- Closes the rear of a small expansion reservoir for silicone oil, which circulates through a heated and cooled shelf.
- The reservoir is a stainless tube, 88.9 mm outside with a 2 mm wall, 75 mm long and lying level. It holds 0.3 litres.
- A stainless line of 7.94 mm outside diameter enters through this end and must always draw oil, not air.
- A filler boss also sits here, with a 14 mm spigot, a 20 mm shoulder and a 9 mm bore. It must open above the oil.
- Both may go anywhere on the end that suits.
- Pressure: 1 bar at most, guarded by a relief valve in the filler cap.
- 300 a year, indoors.

A flat disc is enough at this pressure. In 3 mm plate the stress is about 1.24 x 0.1 x 42.5² / 3² = 25 MPa, far below the yield of 304 stainless, so a dished end would only add a tool. The disc is laser-cut with both holes, and stainless welds directly to the tube.

It is 86.9 mm across, 1 mm inside the tube's outer edge all round. That step holds the weld bead.

With 0.3 litres in a 0.42 litre tube, the oil stands about 14 mm above centre. The line's hole, 8.1 mm, is 30 mm below centre and stays flooded. The filler's hole, 14.3 mm, is 25 mm above centre, so the boss's bore starts about 6 mm above the oil. Its shoulder still keeps 8 mm from the disc's edge, which leaves room to weld round it.

The model, in build123d:

```python
"""Reservoir end."""

from build123d import *

BASE_T = 3
TANK_D = 88.9
TANK_PORT, TANK_FILLER = (0, -30), (0, 25)
LINE_D = 7.94
AFT = (0, 1, 0)
UP = (0, 0, 1)
STANDING, CUT = (Align.CENTER, Align.CENTER, Align.MIN), Mode.SUBTRACT


def seat(point, axis=UP):
    return Plane(point, z_dir=axis).location


def rounds(points, axis, d, length, mode=Mode.ADD):
    with Locations(*[seat(point, axis) for point in points]):
        Cylinder(d / 2, length, align=STANDING, mode=mode)


def holes(points, axis, d, depth):
    rounds(points, axis, d, depth, CUT)


with BuildPart() as end:
    rounds([(0, 0, 0)], AFT, TANK_D - 2, BASE_T)
    holes([(TANK_PORT[0], 0, TANK_PORT[1])], AFT, LINE_D + 0.16, BASE_T)
    holes([(TANK_FILLER[0], 0, TANK_FILLER[1])], AFT, 14.3, BASE_T)

result = end.part
```
